A ten-slot indexing wheel drives a switch's main shaft, and this part joins the two and also drives the position dial. Heights count upward from the wheel's underside. The wheel has a 78 mm bore, is 12 mm thick and is held by five M8 bolts on a 100 mm circle, the first at 0°. Two 6006 bearings, 55 mm outside, fill the height from -2 to 24 mm on a fixed stud, whose 40 mm collar begins above them. The shaft's end is a tube, 48 to 78 mm across, with its top at -16.7 mm and three slots 14 mm deep: 24 mm wide at 0°, 18 mm at 120° and 240°. The dial's gear has 72 teeth of module 2, at a centre distance of 108 mm, between 20 and 28 mm. A plate closes the room at 30 mm. The torque is about 50 Nm in mid-stroke, in sudden steps, and 300 are needed a year.

Wheel, bearings and shaft share one axis, so I make one turned C45 hub and keep them true to each other.

The bearings sit in a 55 mm bore against a shoulder at the top, open to 50 mm so that it clears the stud's collar. The wheel lies on a 120 mm flange, 12 mm thick, with five M8 threads.

Below, three milled jaws drop into the shaft's slots with 0.1 mm of play in width. The wide one fits only the wide slot, so the shaft can't be coupled a third of a turn out. The jaws stop 0.5 mm short of the slot floors, so the shaft can grow a little without loading the bearings.

The centre distance gives the pinion: 108 x 2 / 2 - 72 = 36 teeth, 76 mm over the tips. That is less than the wheel's bore, so the wheel slips on over the teeth. Between the two runs a groove of 66 mm diameter. It gives a shaper cutter room to run out; a hob would hit the flange, so the choice of gear cutter is narrow.

CAD program (build123d, mm):

```python
"""Coupling hub. Its pinion turns the dial, which so shows where the switching shaft really stands.
z = 0 is the top of the plate above the hub; the wheel's underside lies at z = -43."""

from math import acos, atan2, cos, degrees, pi, radians, sin, tan
from build123d import *

CUT = Mode.SUBTRACT


def xy(r, angle):
    return r * cos(radians(angle)), r * sin(radians(angle))


def around(count, first=0):
    return [first + 360 / count * k for k in range(count)]


LIGHT_PRESS = 0.016
LEDGE_Z = 1533
PLATE_T = 12.7
PLATE_Z = LEDGE_Z + PLATE_T
DIAL_MODULE = 2
PINION_TEETH = 36
DIAL_GEAR_Z0 = -23
DIAL_GEAR_Z1 = -15
GENEVA_Z = -43
GENEVA_BOLTS = [xy(50, a) for a in around(5)]
JAWS, JAW_Z0, JAW_Z1 = [(0, 24), (120, 18), (240, 18)], 1472, 1486  # heading and width: the wide jaw lets it couple one way only


def polar(r, angle, z=0):
    return Rot(0, 0, angle) * Pos(r, 0, z)


def on(points, z):
    return [Pos(x, y, z) for x, y in points]


def outline(points):
    """A polygon; a third number rounds that corner."""
    with BuildSketch() as sketch:
        Polygon(*[p[:2] for p in points], align=None)
        for u, v, radius in [p for p in points if len(p) == 3]:
            fillet(sketch.vertices().sort_by_distance((u, v, 0))[0], radius)
    return sketch.sketch


def gear(module, teeth, backlash, helix=0):
    """Involute teeth of 20 degrees, the first on +x."""
    pitch = module * teeth / 2 / cos(radians(helix))
    pressure = atan2(tan(radians(20)), cos(radians(helix)))
    base, root, tip = pitch * cos(pressure), pitch - 1.25 * module, pitch + module
    radii = [max(base, root) + (tip - max(base, root)) * k / 2 for k in range(3)]
    rolls = [acos(base / r) for r in radii]
    halves = [degrees(pi / 2 / teeth - backlash / 2 / pitch + tan(pressure) - pressure - tan(a) + a) for a in rolls]
    radii[0] = root
    with BuildSketch() as sketch:
        with BuildLine():
            for at in around(teeth):
                rise, fall = [[xy(r, at + side * h) for r, h in zip(radii, halves)] for side in (-1, 1)]
                ThreePointArc(*rise)
                Line(rise[2], fall[2])
                ThreePointArc(*fall)
                Line(fall[0], xy(root, at + 360 / teeth - halves[0]))
        make_face()
    return sketch.sketch


def turned(points, mode=Mode.ADD, at=Pos()):
    """Revolves a section of (r, z) about the z axis of a place."""
    revolve(at * (Plane.XZ * outline(points)), Axis.Z.located(at), mode=mode)


def slab(sketch, z0, z1, mode=Mode.ADD, at=Pos(), taper=0):
    way = Plane(at).z_dir * (1 if z1 > z0 else -1)
    faces = [f if f.normal_at().dot(way) > 0 else -f for f in (at * Pos(0, 0, z0) * sketch).faces()]
    extrude(faces, abs(z1 - z0), taper=taper, mode=mode)


def sunk(places, points):
    tool = Solid.revolve((Plane.XZ * outline(points)).face(), 360, Axis.Z)
    add([place * tool for place in places], mode=CUT)


def drilled(places, d, depth, point=False):
    sunk(places, [(0, 0), (d / 2, 0), (d / 2, -depth), (0, -depth - 0.3 * d * point)])


def groove(r, root, z0, z1):
    return [(r, z0), (root, z0), (root, z1), (r, z1)]


def coupling_hub_blank():
    foot, tip, seat = JAW_Z0 + 0.5 - PLATE_Z, DIAL_MODULE * (PINION_TEETH / 2 + 1), (55 - LIGHT_PRESS) / 2  # bearings 6006
    with BuildPart() as p:
        turned([(28, foot), (39, foot), (39, GENEVA_Z - 12), (60, GENEVA_Z - 12), (60, GENEVA_Z), (38.98, GENEVA_Z), (38.98, GENEVA_Z + 2.5),
                *groove(tip, 33, GENEVA_Z + 2.5, DIAL_GEAR_Z0), (tip, DIAL_GEAR_Z1), (25, DIAL_GEAR_Z1), (25, -19), (seat, -19), (seat, -46), (28, -48)])
    return p.part


def coupling_hub_milled():
    foot, root = JAW_Z0 + 0.5 - PLATE_Z, JAW_Z1 + 0.5 - PLATE_Z
    with BuildPart() as p:
        add(coupling_hub_blank())
        with BuildSketch(Plane.XY.offset(foot)):
            Circle(42)
            for a, width in JAWS:
                with Locations(polar(32, a)):
                    Rectangle(24, width - 0.1, mode=CUT)
        extrude(amount=root - foot, mode=CUT)
        drilled(on(GENEVA_BOLTS, GENEVA_Z), 8, 12)
    return p.part


def cut_teeth(teeth, z0, z1):
    with BuildSketch() as gaps:
        Circle(teeth.bounding_box().max.X + 1)
        add(teeth, mode=CUT)
    slab(gaps.sketch, z0, z1, CUT)


with BuildPart() as p:
    add(coupling_hub_milled())
    cut_teeth(gear(DIAL_MODULE, PINION_TEETH, 0.15), DIAL_GEAR_Z0, DIAL_GEAR_Z1)

result = p.part
```
